Behind the cutting edge of a concrete-levelling head a second straight edge trails at the finished level and flattens what slips past, also a little beyond the head's ends. It bolts to the rear flange of a 2,300 mm long aluminium channel, which reaches down to 20 mm above that level; the M10 bolts sit 63 mm above the level, at 200, 401, 479, 635 and 1,080 mm either side of the middle. Those at 401 and 479 mm also hold the two hangers of a vibrating beam, which lie against the rear face of this second edge. The long welded channel may not be quite straight, the whole may not exceed the 2.55 m road limit, weight counts because the head overhangs, and up to 1.2 N per millimetre pushes on the edge; 40 a year.

The push is small, so weight and straightness decide. A flat 6 mm aluminium plate weighs about 4 kg, where steel would weigh 12 kg. It is 2,500 mm long, which carries it 100 mm past the channel at each end and keeps it inside the road limit. The concrete pushes the plate rearward, off the flange, so its end bends from the outermost bolt, 170 mm in: 204 N at 85 mm gives about 43 MPa across the slot there, a third at most of what 5052-H32 sheet yields at.

The plate is 103 mm high. Its lower edge hangs 20 mm below the flange, and the rest lies flat against it.

Since the channel may be bowed, the ten bolts pass upright slots instead of round holes. Each slot's end centres are 24 mm apart, so the edge can be set 12 mm up or down at every bolt until it is straight. Laser cutting makes edge and slots in one pass. The two upper corners are rounded to 6 mm, and the plate is powder coated.

CAD program (CadQuery, mm):

```python
"""Blade, drawn lying flat: x runs along the edge from its middle, y up from the finished level, z through the thickness.

FINISH_Z and BLADE_BOLT_Z are heights above the ground the machine stands on; their difference is the bolts' height above the finished level.
"""

import cadquery as cq

SIDES = (-1, 1)  # left, right
CLEAR = {3: 3.4, 4: 4.5, 6: 6.6, 8: 9, 10: 11, 12: 13.5}  # clearance holes
FINISH_Z = 185
BLADE_Y, BLADE_H, BLADE_T, BLADE_BOLT_Z, BLADE_BOLTS = 1250, 103, 6, 248, (-1080, -635, -200, 200, 635, 1080)
LINK_Y = 440
HANGER_BOLT_Y = 39


def hanger_bolts():
    return [s * LINK_Y + k * HANGER_BOLT_Y for s in SIDES for k in SIDES]


def make_blade():
    return (
        cq.Workplane("XY")
        .box(2 * BLADE_Y, BLADE_H, BLADE_T, centered=(True, False, False))
        .edges("|Z and >Y")
        .fillet(6)  # blunt corners
        .pushPoints([(y, BLADE_BOLT_Z - FINISH_Z) for y in (*BLADE_BOLTS, *hanger_bolts())])  # slots set the edge straight
        .slot2D(24 + CLEAR[10], CLEAR[10], 90)
        .cutBlind(BLADE_T)
    )


result = make_blade()
```
